Design the crossbar of a servo yoke for a small walking robot. Two arms reach past the servo, one driven and one idling; this part joins them and bolts to the next link. The same part serves shoulders, elbows, hips and ankles.

Take the mounting face as zero height. The servo's axis is 26 mm above it, and the servo's short end sweeps a 15 mm radius about that axis. The arms' inner faces are 37 mm apart. Each arm is 17 mm wide and has two 3.2 mm holes, 2.2 mm deep, 4 mm above the mounting face and 5.6 mm either side of centre. A 2.8 mm screw hole lies between them.

The next link takes four 2 mm screws on an 8.5 mm square; 6 mm ones must enter it by 4 mm at shoulder and elbow, 5 mm ones by 3 mm at hip and ankle. At the shoulder a screw head, 6.5 mm across and 1.3 mm high, stands in the middle.

The driven arm brings up to 1.37 N m, both ways, and no looseness is allowed. Yearly need: 8,000.

Torque has to cross from arm to bar without play, so screws in clearance holes are not enough. Each end has two moulded pegs of 3.24 mm that press into the arm's 3.2 mm holes. They stand 11.2 mm apart, so 1.37 N m puts 122 N on each, or 15 MPa in shear. PA6-GF30 carries that. One screw into a boss between the pegs keeps the arm on.

The bar is a trough, 37 mm long, 17 mm wide and 7.5 mm high, with side walls of about 1.5 mm. That keeps sections even for moulding and leaves the servo's sweep clear. The core forms the trough; a slide at each end forms pegs and screw hole.

In the middle the floor is 2 mm thick, so a 6 mm screw enters the next link by 4 mm. The four holes are only 2.3 mm, because the clamped joint carries the torque. A 7 mm centre hole clears the screw head at the shoulder.

The part in FreeCAD (millimetres):

```python
"""Joint base."""

import math
import FreeCAD as App
import Part
from FreeCAD import Vector

NOSE = 10.5
SERVO_W = 21
SNUG = 2.3  # where a pattern of 2 mm screws clamps a joint's torque; between ISO 273 fine, 2.2, and medium, 2.4
SCREW_SEAT = 2  # under the head of a 2 x 6 screw, so that it grips two diameters
ARM_PILOT = 2.1
SQUARE = [(x, y) for x in (-4.25, 4.25) for y in (-4.25, 4.25)]  # holes for the screws into the next link, on a 12 mm circle
DRAFT = 1
BLEND = 0.5
LEAD_IN = 0.3
TIGHT = 0.04
HORN_R = 8.5
ARM_IN = 18.5
BASE_H, BASE_FLOOR, BASE_END, BASE_WALL, BASE_PIN_Z = 7.5, 2.8, 2.5, 1.6, 4
PEG_HOLE, PEG_L, PEG_Y = 3.2, 2, 5.6  # pressed pegs that carry the torque from arm to base
LOW_HEAD_D = 6.5
X, Y, Z = Vector(1, 0, 0), Vector(0, 1, 0), Vector(0, 0, 1)


def lean(height, angle=DRAFT):
    return height * math.tan(math.radians(angle))


def outline(points):
    """A face through points."""
    return Part.Face(Part.makePolygon(points + points[:1]))


def oblong(x0, x1, y0, y1, radius, z):
    """A level rectangular wire with round corners."""
    corners = [
        (x1 - radius, y1 - radius, 0),
        (x0 + radius, y1 - radius, 90),
        (x0 + radius, y0 + radius, 180),
        (x1 - radius, y0 + radius, 270),
    ]
    arcs = [Part.makeCircle(radius, Vector(x, y, z), Z, turn, turn + 90) for x, y, turn in corners]
    edges = []
    for before, arc in zip(arcs[-1:] + arcs, arcs):
        edges += [Part.makeLine(before.Vertexes[-1].Point, arc.Vertexes[0].Point), arc]
    return Part.Wire(edges)


def pad(x0, x1, y0, y1, radius, start, end, blend=0):
    """An oblong block that narrows from start to end; a blend rounds its far end."""
    inset = lean(abs(end - start))
    wires = [
        oblong(x0, x1, y0, y1, radius, start),
        oblong(x0 + inset, x1 - inset, y0 + inset, y1 - inset, radius - inset, end),
    ]
    if end < start:
        wires.reverse()
    block = Part.makeLoft(wires, True, True)
    if blend:
        block = block.makeFillet(blend, [e for e in block.Edges if abs(e.CenterOfMass.z - end) < 1e-4])
    return block


def peg(y, z, diameter, end):
    """A round post on an end of the bar, with a lead-in at its end."""
    neck = PEG_L - LEAD_IN
    post = Part.makeCylinder(diameter / 2, neck, Vector(end * ARM_IN, y, z), X * end)
    tip = Part.makeCone(diameter / 2, diameter / 2 - LEAD_IN, LEAD_IN, Vector(end * (ARM_IN + neck), y, z), X * end)
    return post.fuse(tip)


def base_bar():
    """The bar between a yoke's arms: a trough with a screw boss and two pegs at each end."""
    top, inner = HORN_R - lean(BASE_H), HORN_R - BASE_WALL
    profile = [(-HORN_R, 0), (HORN_R, 0), (top, BASE_H), (-top, BASE_H)]
    bar = outline([Vector(-ARM_IN, y, z) for y, z in profile]).extrude(X * (2 * ARM_IN))
    bar = bar.cut(pad(BASE_END - ARM_IN, ARM_IN - BASE_END, -inner, inner, 1, BASE_H, BASE_FLOOR, BLEND))
    notch = [(BASE_H + 1, -13.5), (BASE_H - 2, -10), (BASE_H - 2, 10), (BASE_H + 1, 13.5)]
    bar = bar.cut(outline([Vector(x, -NOSE, z) for z, x in notch]).extrude(Y * SERVO_W))
    for end in (1, -1):
        x0, x1 = sorted((end * (ARM_IN - 8.5), end * (ARM_IN - 1)))
        boss = pad(x0, x1, -2.5, 2.5, 0.8, BASE_FLOOR, BASE_H - 0.8)
        pegs = [peg(y, BASE_PIN_Z, PEG_HOLE + TIGHT, end) for y in (-PEG_Y, PEG_Y)]
        bar = bar.fuse(boss).removeSplitter()
        bar = bar.multiFuse(pegs).removeSplitter()
        bar = bar.cut(Part.makeCylinder(ARM_PILOT / 2, 7.3, Vector(end * ARM_IN, 0, BASE_PIN_Z), X * -end))
    return bar


base = base_bar()
inner = HORN_R - BASE_WALL
base = base.cut(pad(-inner, inner, -inner, inner, 1, BASE_H, SCREW_SEAT, BLEND))
base = base.cut(Part.makeCylinder((LOW_HEAD_D + 0.5) / 2, BASE_FLOOR))
for x, y in SQUARE:
    base = base.cut(Part.makeCylinder(SNUG / 2, BASE_FLOOR, Vector(x, y, 0)))

result = base.removeSplitter()
Part.show(result)
```
